Design the plate that carries the drive and the jaw guides of a parallel gripper. It closes a body of 55 × 29 mm, with M3 threads at (-23.3, 10.3) and (23.3, -10.3) mm from the motor's axis. Behind it hangs a 20 mm gear motor with a 7.98 mm spigot, 2 mm high, and M2 threads at x = ±7.5 mm. In front stand two steel rails, whose inner walls must lie parallel, 9.3 mm either side of the axis; each is held by M1.6 screws at x = ±10, y = ±12 mm, which reach 2.5 mm into the plate. Racks slide 0.8 mm above the rails' soles, and stop against 3 mm pins at (24.5, -0.5) and (-24.5, 0.5) mm. A hard knock on a finger can lift one rail with 170 N, at its lip, 8 mm to the side of the axis. We make 1,500 grippers a year.

Motor, rails and stops all take their place from this plate, so I mill it from 6061, with the accurate holes and edges cut in one clamping, and anodise it.

The plate is 3.5 mm thick and has the body's outline. A land of 36 × 18.6 mm stands 0.5 mm above it, and each rail is pushed against one of its long edges. That sets the rails parallel without dowels, which M1.6 screws in clearance holes could not do. At 0.5 mm the land still passes 0.3 mm under the racks.

An 8 mm reamed hole centres the motor. Its M2 heads lie in counterbores that end 2 mm above the plate's back, so they stay level with the land. The M3 screws are countersunk, as the rails stand over them. The pins sit in reamed holes of 3.02 mm with room for adhesive.

The M1.6 threads go right through. The rail pries about its outer edge, so 170 N at the lip becomes some 440 N on the two screws. With the jaw open the nearer one takes more than half, which its 2.5 mm of thread in aluminium holds.

CAD program (FreeCAD, mm):

```python
"""Gripper motor plate."""

import FreeCAD as App
import Part
from FreeCAD import Vector

CLEAR = {1.6: 1.8, 2: 2.4, 2.5: 2.9, 3: 3.4, 4: 4.5, 6: 6.6}
CENTRE = [(0, 0)]
GRIP_WIDTH = 55
GRIP_DEPTH = 29
GRIP_EDGE = 1
GRIP_PLATE = 3.5
GRIP_SCREWS = [(-23.3, 10.3), (23.3, -10.3)]
GEARMOTOR_SCREWS = [(7.5, 0), (-7.5, 0)]
GEARMOTOR_SEAT = 2
RAIL_SCREWS = [(-10, 12), (10, 12)]
EDGE_SCREWS = [(side * x, side * y) for side in (1, -1) for x, y in RAIL_SCREWS]
RAIL_WALL = 9.3
LAND = 0.5
LAND_LENGTH = 36
TOE_TO = 9
TOE_TIP = -2
STOP_PIN = 3
STROKE = 13
PAD = 1
STOP_PINS = [(side * (PAD + STROKE + TOE_TO + STOP_PIN / 2), side * (TOE_TIP + STOP_PIN / 2)) for side in (1, -1)]


def upright_edges(shape):
    return [e for e in shape.Edges if e.BoundBox.ZLength > 0.1]


def bore(d, spots, start, end):
    return [Part.makeCylinder(d / 2, start - end, Vector(x, y, end)) for x, y in spots]


def sink(d, spots, start):
    return [Part.makeCone(0, d / 2, d / 2, Vector(x, y, start - d / 2)) for x, y in spots]


LAND_TOP = GRIP_PLATE + LAND
MOTOR_PLATE_CUTS = [
    *bore(8, CENTRE, LAND_TOP, -0.5),
    *bore(STOP_PIN + 0.02, STOP_PINS, GRIP_PLATE, -0.5),
    *bore(1.6, EDGE_SCREWS, GRIP_PLATE, -0.8),
    *bore(4.3, GEARMOTOR_SCREWS, LAND_TOP, GEARMOTOR_SEAT),
    *bore(CLEAR[2], GEARMOTOR_SCREWS, GEARMOTOR_SEAT, -0.5),
    *bore(CLEAR[3], GRIP_SCREWS, GRIP_PLATE, -0.5),
    *sink(6.8, GRIP_SCREWS, GRIP_PLATE),
]

plate = Part.makeBox(GRIP_WIDTH, GRIP_DEPTH, GRIP_PLATE, Vector(-GRIP_WIDTH / 2, -GRIP_DEPTH / 2, 0))
plate = plate.makeChamfer(GRIP_EDGE, upright_edges(plate))

land = Part.makeBox(LAND_LENGTH, 2 * RAIL_WALL, LAND_TOP, Vector(-LAND_LENGTH / 2, -RAIL_WALL, 0))
land = land.makeFillet(2, upright_edges(land))

plate = plate.fuse(land).removeSplitter()
for tool in MOTOR_PLATE_CUTS:
    plate = plate.cut(tool)

result = plate
Part.show(result)
```
